The chassis is the inner half of a control cabinet, about 9 kg when full; a hood closes its front and sides. Datum: floor's underside, mid-width, at the back's outer face; y forward, x to the right seen from behind.

- Hood: 296.96 mm inside, 500 mm high, inner front face at y = 113.5. Both get powder coating. M4 screws each side at (y, z) = (17, 10), (97, 10), (10, 180), (10, 356).
- Rails below: M5 at x = ±126.5, y = 14 and 101.
- Mounting plate, rear face at y = 6: M4 at x = ±100, z = 80 and 300.
- Back: seven 16 mm sockets at z = 28, x = −119 to 49; mains inlet 47.5 × 27.5 mm at (91, 32), M3 screws 20 mm above and below.
- Panel instruments need access from behind: x = ±134, z = 385 to 473. Hatch screws M4 at x = ±100, z = 375 and 483.
- Two earth points. 30 a year.

Floor, back and roof are one strip of 1.5 mm steel, folded into a C. That leaves no joints to weld, and the hood supplies the other three sides. Laser and press brake suit 30 a year.

Flanges 18 mm deep run along both sides of floor, back and roof. They stiffen the sheet and give the hood's M4 clinch nuts a place. The back's flanges stop 4 mm short of the other two pairs, so they do not collide in the corners.

Across the flanges the chassis measures 296.2 mm. That leaves 0.4 mm each side inside the hood for two coats of powder and the scatter of the bends.

The access opening is 270 × 90 mm with rounded corners. Sockets and inlet sit low, where their cables can lie on the bench. Pressed-in standoffs carry the mounting plate, and two studs on masked spots take the earth wires.

CAD program (FreeCAD, mm):

```python
"""Cabinet chassis, in the whole machine's x and y, with z from the floor's underside: the brief's datum lies at (31, 337, 0), and the brief's x and y run the opposite way."""

import math

import FreeCAD as App
import Part
from FreeCAD import Vector

WAYS = {"+X": (1, 0, 0), "-X": (-1, 0, 0), "+Y": (0, 1, 0), "-Y": (0, -1, 0), "+Z": (0, 0, 1), "-Z": (0, 0, -1)}
CLEAR = {3: 3.4, 4: 4.5, 5: 5.5, 6: 6.6, 8: 9}
CLINCH_HOLE, SMALL_CLINCH_HOLE = 5.4, 4.2  # for M4 and M3 clinch nuts


def corners(a, b):
    return [(-a, -b), (a, -b), (a, b), (-a, b)]


def mouths(face, at):
    way, level = face
    k = "XYZ".index(way[1])
    return [Vector(*p[:k], level, *p[k:]) for p in at]


def drill(part, *patterns):
    """Cuts hole patterns, each with its face, places and diameter, through the sheet of the part."""
    tools = []
    for face, at, d in patterns:
        inward = Vector(*WAYS[face[0]]) * -1
        tools += [Part.makeCylinder(d / 2, SHEET, p, inward) for p in mouths(face, at)]
    return part.cut(tools)


def bent_section(t, *middle_line):
    """Sheet of thickness t along its middle line, with an inside radius of t at each square corner.

    All corners turn the same way.
    """
    points = [Vector(*p) for p in middle_line]
    legs = [(b - a).normalize() * (t / 2) for a, b in zip(points, points[1:])]
    normal = legs[0].cross(legs[1]).normalize()
    sides = [v.cross(normal) for v in (legs[0], *[a + b for a, b in zip(legs, legs[1:])], legs[-1])]
    outline = [p + s for p, s in zip(points, sides)] + [p - s for p, s in zip(points, sides)][::-1]
    bends = len(points) - 2
    radii = [0] + [2 * t] * bends + [0, 0] + [t] * bends + [0]

    rounded = []
    for i, (p, r) in enumerate(zip(outline, radii)):
        a = (outline[i - 1] - p).normalize()
        b = (outline[(i + 1) % len(outline)] - p).normalize()
        rounded.append((p + a * r, p + (a + b) * (r * (1 - math.sqrt(0.5))), p + b * r))

    edges = []
    for r, corner, following in zip(radii, rounded, rounded[1:] + rounded[:1]):
        if r:
            edges.append(Part.Arc(*corner).toShape())
        edges.append(Part.LineSegment(corner[2], following[0]).toShape())
    return Part.Face(Part.Wire(edges))


RAIL = 25
RAIL_X = 170
BASE_FRONT = -90
CROSS_Y = (BASE_FRONT + RAIL / 2, 236, 323)  # the rear two carry the cabinet
SHEET, SEAM, CAB_X, CAB_Y, CAB_H, CAB_FLANGE = 1.52, 0.2, (-119, 181), (222, 337), 500, 18
CAB_MID = sum(CAB_X) / 2
HOOD_GAP = 0.4  # each side, for the powder on hood and chassis and the scatter of their bends
CHASSIS_X, CHASSIS_FRONT = (CAB_X[0] + SHEET + HOOD_GAP, CAB_X[1] - SHEET - HOOD_GAP), CAB_Y[0] + SHEET + SEAM
FLANGE_Y, FLANGE_Z = (CAB_Y[0] + 6, CAB_Y[1] - 6), (CAB_FLANGE + 4, CAB_H - CAB_FLANGE - 4)
HOOD_AT = [(240, 10), (320, 10), (CAB_Y[1] - 10, 180), (CAB_Y[1] - 10, 356)]
HATCH_AT = (CAB_MID, 429)
HATCH_OPENING = (270, 90)
HATCH_NUTS = (("-Y", CAB_Y[1] - SHEET), [(HATCH_AT[0] + x, HATCH_AT[1] + z) for x, z in corners(100, 54)], CLINCH_HOLE)
INLET_CUT = (47.5, 27.5)
INLET_AT = (-60, 32)
INLET_PITCH = 40
INLET_NUTS = (("-Y", CAB_Y[1] - SHEET), [(INLET_AT[0], INLET_AT[1] + s * INLET_PITCH / 2) for s in (-1, 1)], SMALL_CLINCH_HOLE)
SOCKET_THREAD = 16
SOCKET_Z = 28
SOCKET_HOLES = (("+Y", CAB_Y[1]), [(150 - 28 * k, SOCKET_Z) for k in range(7)], SOCKET_THREAD + 0.3)
STANDOFF_D = 7.1
CHASSIS_STUD, OUTER_STUD = ((face, [at], 4) for face, at in (  # earth studs, one wire on each
    (("-Z", 0), (-40, 272)), (("-Y", CAB_Y[1] - SHEET), (-96, 58))))
BOARD_Z = (70, 310)
CHASSIS_NUTS = [(face, HOOD_AT, CLINCH_HOLE) for face in (("+X", CHASSIS_X[0] + SHEET), ("-X", CHASSIS_X[1] - SHEET))]
CHASSIS_STANDOFFS = (("-Y", CAB_Y[1] - SHEET), [(CAB_MID + x, sum(BOARD_Z) / 2 + z) for x, z in corners(100, 110)], STANDOFF_D)
FOOT_X = RAIL_X - RAIL / 2
CHASSIS_FIXING = (("+Z", SHEET), [(x, y) for x in (FOOT_X, 2 * CAB_MID - FOOT_X) for y in CROSS_Y[1:]], CLEAR[5])
CHASSIS_HOLES = [*CHASSIS_NUTS, HATCH_NUTS, INLET_NUTS, CHASSIS_STANDOFFS, CHASSIS_FIXING, CHASSIS_STUD, OUTER_STUD, SOCKET_HOLES]

half, inset = SHEET / 2, 2 * SHEET
left, right, back = CHASSIS_X[0] + half, CHASSIS_X[1] - half, CAB_Y[1] - half

x = CHASSIS_X[0] + inset
shell = bent_section(SHEET, (x, CHASSIS_FRONT, half), (x, back, half), (x, back, CAB_H - half), (x, CHASSIS_FRONT, CAB_H - half))
shell = shell.extrude(Vector(CHASSIS_X[1] - CHASSIS_X[0] - 2 * inset, 0, 0))

flanges = []
y = FLANGE_Y[0]
for z, tip in ((half, CAB_FLANGE), (CAB_H - half, CAB_H - CAB_FLANGE)):
    section = bent_section(SHEET, (left, y, tip), (left, y, z), (right, y, z), (right, y, tip))
    flanges.append(section.extrude(Vector(0, FLANGE_Y[1] - FLANGE_Y[0], 0)))
tip = CAB_Y[1] - CAB_FLANGE
z = FLANGE_Z[0]
section = bent_section(SHEET, (left, tip, z), (left, back, z), (right, back, z), (right, tip, z))
flanges.append(section.extrude(Vector(0, 0, FLANGE_Z[1] - FLANGE_Z[0])))
chassis = shell.fuse(flanges).removeSplitter()

inlet = Part.makeBox(INLET_CUT[0], 3 * SHEET, INLET_CUT[1],
                     Vector(INLET_AT[0] - INLET_CUT[0] / 2, CAB_Y[1] - 1.5 * SHEET, INLET_AT[1] - INLET_CUT[1] / 2))
hatch = Part.makeBox(HATCH_OPENING[0], SHEET, HATCH_OPENING[1],
                     Vector(HATCH_AT[0] - HATCH_OPENING[0] / 2, CAB_Y[1] - SHEET, HATCH_AT[1] - HATCH_OPENING[1] / 2))
hatch = hatch.makeFillet(8, [e for e in hatch.Edges if e.BoundBox.YLength > SHEET / 2])
chassis = chassis.cut([inlet, hatch])
chassis = drill(chassis, *CHASSIS_HOLES)

result = chassis
Part.show(result)
```
